Job: the flexible body of a 125 mm vacuum cup that lifts oiled car-body sheet.

Datum: the bare lower face of its metal insert, heights toward the sheet. The insert's flange is 53 mm across up to 3.5 mm, then narrows to a 41 mm foot at 13 mm. A rib 56 mm across runs round it from 1.2 to 2.7 mm. A 6 mm air hole opens in the foot. Keep clear below the datum, where a spanner works.

At -0.6 bar the cup must pull 250 N. It takes up 20 mm of height and a sheet 10 degrees out of square, then holds 125 N of payload at rest against a firm stop. Free height is at most 63 mm above the datum, and the gripping lip stays within 162 mm. Temperatures are 10 to 60 °C. Make 5,000 a year.

A 20 mm take-up is more than a dish alone gives: mine is 17 mm deep. So a fold sits under the lip, and together they give a 32 mm stroke within a height of 56 mm.

NBR stands the oil. It is transfer moulded straight onto the insert, which makes the airtight joint. The walls are 2.2 to 2.6 mm: supple enough to close, and thin enough to strip off the core, where the 60.5 mm throat stretches by 44%.

The stop is a 46 mm support with studs 6.5 mm high. The sheet rests on them and air passes between them. Only 4.5 mm of rubber lies between the support's face and the metal foot.

The lip seals at 125 mm, so the pull cannot exceed 12,270 mm² × 0.06 = 736 N, well above 250 N. Twenty-four rows of lugs fade toward the rim so that the sealing edge touches first. A ring groove with eight branches drains the oil inward.

The part in FreeCAD (millimetres):

```python
"""Cup 125."""

import math
import FreeCAD as App
import Part
from FreeCAD import Vector

# insert: G3/8 port in a hexagon, on a flange that is buried in the collar
hex_h = 12  # higher than an open-ended spanner is thick
flange_d = 53
flange_h = 13
foot_d = 41  # flat that backs the support
rib_w = 1.5  # ring rib that locks into the collar
RIB_FROM, RIB_TO = 1.2, 2.7  # above the flange's bare face
FLARE_FROM = 3.5  # where the flange starts to narrow to its foot
FOOT_R = 2
RIB_R = 0.4  # no sharp edge cuts the rubber

# Walls and hinges of the bellows.
# Supple at neck and waist, it closes with enough pull left to keep the rated payload on the support's studs.
# The mean wall stays under 3, so that the fold strips off the mould's core.
lower = (2.2, 2.3)  # wall of the cone on the collar: at the neck, and at the crest
upper = (2.6, 2.4)  # wall of the cone under the lip: at the crest, and at the waist
lip = 2.5  # wall at the lip's root, measured along the centre line
waist_w = 2.5  # from the throat out to the corner that the waist's radius rounds
waist_hinge = 1.2  # radius outside the waist
crest_hinge = 3  # radius inside the crest: the closed fold keeps an open loop there
root_hinge = 1.5  # radii in the gap between fold and support
root_h = 13.5  # floor of that gap, which the waist sinks into

# Half section of a cup. A size in _h stands above the collar's end, one in _drop lies below the lip plane.
height = 68  # mounting face to lip plane
stroke = 32  # lip plane to the studs of the support
lip_d = 128
seal_d = 125
rim = 3.2  # upright edge of the lip
bead = 1.5  # sealing edge, proud of the dish
dome = 1  # shoulder on the lip's back, proud of a straight cone
throat_d = 60.5
throat_drop = 17
crest_d = 98
crest_drop = 31
crest_land = 1.5
neck_d = 58
neck_h = 11
collar_d = 60.5
collar_h = 8
support_d = 46
stud = 6.5  # height of the support's studs, and of the air's way between them
bore_d = 13
blend = 1.5  # the edges of collar, crest, throat and rim are rounded in proportion to it

SUPPORT_DRAFT = 4  # degrees
SHOULDER_AT = 0.85  # of the way from waist to rim
BACK_RIBS = 12  # on the back of each domed lip; two lie in the seam
BACK_RIB_SPAN = (0.15, 0.85, 1)  # start, peak and end, of the way from waist to shoulder: the peak lies outside the crest
BACK_RIB_H = 0.008  # in lip diameters; so low that the mould's ring slides off sideways
BACK_RIB_FLANK = 10  # degrees to the lip's back, for the same reason
SEAM_W, SEAM_H = 0.4, 0.15  # line that the mould's split ring leaves

ROWS, BRANCHES = 24, 8
VEE, NOTCH = 0.4, 0.3  # depth of a lug's point and of the notch in its tail, in widths
STUD_CORNER = 0.1  # in widths

# Lugs, studs or channels evenly spaced round the centre line; each runs from radius inner to outer:
# form, count, first (angle from the seam), inner, outer, width
lugs = [  # the rings of one row, from the throat outward
    ("crescent", ROWS, 9, 33, 42, 5.5),
    ("arrow", ROWS, 9, 41, 50, 5.5),
]
high = (1.8, 0.4)  # lug height at the throat end and at the rim end
groove = (53, 55)  # oil groove: inner and outer radius
branches = ("oblong", BRANCHES, 1.5, 43, 54.5, 1.5)  # drain the oil groove toward the throat
depth = 0.6  # of the grooves
studs = [
    ("crescent", 8, 8, 8.5, 13, 6),
    ("chevron", 8, 8, 13, 18, 7),
    ("arrow", 8, 8, 17.5, 22.5, 7),
    ("oblong", 8, 30.5, 16, 22.5, 4),
]

ORIGIN, AXIS = Vector(0, 0, 0), Vector(0, 0, 1)

top = height - hex_h
bead_r = seal_d / 2 - bead
crest_z = top - crest_drop
pad_z = top - stroke - stud


def dish_z(r):
    """Height of the lip's working face at radius r."""
    slope = (throat_drop - bead) / (bead_r - throat_d / 2)
    return top - bead - slope * (bead_r - r)


waist_r = throat_d / 2 + waist_w
waist = Vector(waist_r, 0, dish_z(waist_r) - lip)
shoulder = waist + (Vector(lip_d / 2, 0, top - rim) - waist) * SHOULDER_AT - Vector(0, 0, dome)


def half_section(corners):
    """Face in the xz plane through corners, each (radius from the centre line, height, fillet)."""
    points = [Vector(r, 0, h) for r, h, _ in corners]
    count = len(points)
    bends = []
    for i, point in enumerate(points):
        radius = corners[i][2]
        if not radius:
            bends.append((point, None, point))
            continue
        back = (points[i - 1] - point).normalize()
        ahead = (points[(i + 1) % count] - point).normalize()
        half = back.getAngle(ahead) / 2
        reach = radius / math.tan(half)
        middle = (back + ahead).normalize() * (radius / math.sin(half) - radius)
        bends.append((point + back * reach, point + middle, point + ahead * reach))
    edges = []
    for i, (start, middle, end) in enumerate(bends):
        if middle is not None:
            edges.append(Part.Arc(start, middle, end).toShape())
        edges.append(Part.LineSegment(end, bends[(i + 1) % count][0]).toShape())
    return Part.Face(Part.Wire(edges))


def revolved(face):
    return face.revolve(ORIGIN, AXIS, 360)


def slab(face, width):
    """Half section extruded to both sides of the xz plane."""
    return face.translated(Vector(0, -width / 2, 0)).extrude(Vector(0, width, 0))


def polar(shape, count, first=0):
    """Copies evenly spaced round the centre line."""
    return [shape.rotated(ORIGIN, AXIS, first + i * 360 / count) for i in range(count)]


def flange_section():
    """The buried part of an insert: ring rib, flare and foot."""
    edge = flange_d / 2
    rib = edge + rib_w
    return half_section([
        (0, 0, 0),
        (edge, 0, 0),
        (edge, RIB_FROM, RIB_R),
        (rib, RIB_FROM, RIB_R),
        (rib, RIB_TO, RIB_R),
        (edge, RIB_TO, RIB_R),
        (edge, FLARE_FROM, 0),
        (foot_d / 2, flange_h, FOOT_R),
        (0, flange_h, 0),
    ])


def outside(proud=0):
    """Corners of the outside, from the collar's end up to the crest."""
    edge = blend / 2
    return [
        (collar_d / 2 + proud, 0, 0),
        (collar_d / 2 + proud, collar_h, 2 * blend),
        (neck_d / 2 + proud, neck_h, lower[0]),
        (crest_d / 2 + proud, crest_z - crest_land / 2, edge),
        (crest_d / 2 + proud, crest_z + crest_land / 2, edge),
    ]


def inner_face(start, end, walls):
    """Two points on the inside of a cone that runs from start to end outside, and has these walls there."""
    along = (end - start).normalize()
    inward = Vector(-along.z, 0, along.x)
    return start + inward * walls[0], end + inward * walls[1]


def crossing(first, second):
    """Where two lines meet; each is given by two points."""
    (a, b), (c, d) = first, second
    point = a + (b - a) * ((c - a).cross(d - c).y / (b - a).cross(d - c).y)
    return point.x, point.z


def inside():
    """Corners of the inside, from under the throat down to the foot of the support."""
    neck, crest_from, crest_to = (Vector(r, 0, h) for r, h, _ in outside()[2:])
    lower_face = inner_face(neck, crest_from, lower)
    upper_face = inner_face(crest_to, waist, upper)
    throat = (Vector(throat_d / 2, 0, 0), Vector(throat_d / 2, 0, top))
    foot = support_d / 2 + (pad_z - root_h) * math.tan(math.radians(SUPPORT_DRAFT))
    root = (Vector(0, 0, root_h), Vector(foot, 0, root_h))
    return [
        (*crossing(upper_face, throat), upper[1] + waist_hinge),
        (*crossing(upper_face, lower_face), crest_hinge),
        (*crossing(lower_face, root), root_hinge),
        (foot, root_h, root_hinge),
    ]


def cup_section():
    """The rubber: up the outside from the collar to the rim, and down the inside to the bore."""
    bore, edge = bore_d / 2, blend / 2
    return half_section([
        (bore, 0, 0),
        *outside(),
        (waist.x, waist.z, waist_hinge),
        (shoulder.x, shoulder.z, 0),
        (lip_d / 2, top - rim, 0),
        (lip_d / 2, top, edge),
        (seal_d / 2, top, 0),  # sealing edge
        (bead_r, top - bead, 0),
        (throat_d / 2, top - throat_drop, edge),
        *inside(),
        (support_d / 2, pad_z, 0),  # support, which ends the stroke
        (bore, pad_z, 0),
    ])


def seam():
    """The fine upright line on collar and fold where the mould's ring is split."""
    proud, sunk = outside(SEAM_H), outside(-SEAM_W)
    corners = [*proud, (waist.x + SEAM_H, waist.z, 0), (waist.x - SEAM_W, waist.z, 0), *reversed(sunk)]
    return slab(half_section(corners), SEAM_W)


def back_rib():
    """One rib on the back of the lip: a low ridge that swells toward the shoulder. Its base lies in the rubber."""
    rib_h = BACK_RIB_H * lip_d
    sunk = rib_h / 2
    half = (rib_h + sunk) / math.tan(math.radians(BACK_RIB_FLANK))
    start, peak, end = (waist + (shoulder - waist) * share for share in BACK_RIB_SPAN)
    ridge = Part.makePolygon([
        peak + Vector(0, 0, -rib_h),
        peak + Vector(0, half, sunk),
        peak + Vector(0, -half, sunk),
        peak + Vector(0, 0, -rib_h),
    ])
    tips = [Part.Vertex(point + Vector(0, 0, sunk)) for point in (start, end)]
    return Part.makeLoft([tips[0], ridge, tips[1]], True, True)


def lug_solid(ring, lug_h, corner=0):
    """One lug on the x axis; its point or round end looks at the centre. corner: its fillets, in widths."""
    form, _, _, inner, outer, width = ring
    half = width / 2
    if form == "oblong":
        a, b = inner + half, outer - half
        edges = [
            Part.Arc(Vector(a, half, 0), Vector(inner, 0, 0), Vector(a, -half, 0)).toShape(),
            Part.LineSegment(Vector(a, -half, 0), Vector(b, -half, 0)).toShape(),
            Part.Arc(Vector(b, -half, 0), Vector(outer, 0, 0), Vector(b, half, 0)).toShape(),
            Part.LineSegment(Vector(b, half, 0), Vector(a, half, 0)).toShape(),
        ]
        return Part.Face(Part.Wire(edges)).extrude(Vector(0, 0, lug_h))

    neck = inner + VEE * width
    left, tip, right = Vector(neck, half, 0), Vector(inner, 0, 0), Vector(neck, -half, 0)
    notch = [Vector(outer - NOTCH * width, 0, 0)] if form in ("chevron", "crescent") else []
    if form == "crescent":
        edges = [Part.Arc(left, tip, right).toShape()]
    else:
        edges = Part.makePolygon([left, tip, right]).Edges
    tail = [right, Vector(outer, -half, 0), *notch, Vector(outer, half, 0), left]
    edges += [Part.LineSegment(p, q).toShape() for p, q in zip(tail, tail[1:])]
    solid = Part.Face(Part.Wire(edges)).extrude(Vector(0, 0, lug_h))
    if corner:
        upright = [e for e in solid.Edges if e.BoundBox.ZLength > lug_h / 2]
        solid = solid.makeFillet(corner * width, upright)
    return solid


def layer(inner, outer, below, above):
    """Section of a layer that follows the dish; above: its height at the inner and at the outer radius."""
    return half_section([
        (inner, dish_z(inner) - below, 0),
        (outer, dish_z(outer) - below, 0),
        (outer, dish_z(outer) + above[1], 0),
        (inner, dish_z(inner) + above[0], 0),
    ])


def tread_rows():
    """The rows of lugs. They fade toward the rim, so that the sealing edge touches first."""
    inner, outer = lugs[0][3] - blend, lugs[-1][4] + blend
    room = slab(layer(inner, outer, depth, high), 2 * inner)
    placed = []
    for ring in lugs:
        lug = lug_solid(ring, top + rim).common(room).Solids[0]
        placed += polar(lug, ring[1], ring[2])
    return placed


def oil_grooves():
    """Ring groove inside the sealing band, with its branches."""
    inner, outer = groove
    deep = top + rim
    grooves = Part.makeCylinder(outer, deep).cut(Part.makeCylinder(inner, deep))
    grooves = grooves.multiFuse(polar(lug_solid(branches, deep), branches[1], branches[2])).removeSplitter()
    return grooves.common(revolved(layer(throat_d / 2, bead_r, depth, (bead, bead))))


# collar, fold, lip and support, round the room of the insert's flange
cup = revolved(cup_section()).cut(revolved(flange_section()))

# mould seam, and ribs that stiffen the lip
cup = cup.multiFuse(polar(seam(), 2))
cup = cup.multiFuse(polar(back_rib(), BACK_RIBS))

# studs of the support: the sheet rests on them, and air passes between them to the bore
support_studs = []
for ring in studs:
    one = lug_solid(ring, stud, STUD_CORNER).translated(Vector(0, 0, pad_z))
    support_studs += polar(one, ring[1], ring[2])
cup = cup.multiFuse(support_studs)

# tread of the lip
cup = cup.cut(oil_grooves())
cup = cup.multiFuse(tread_rows())

result = cup.removeSplitter()
Part.show(result)
```
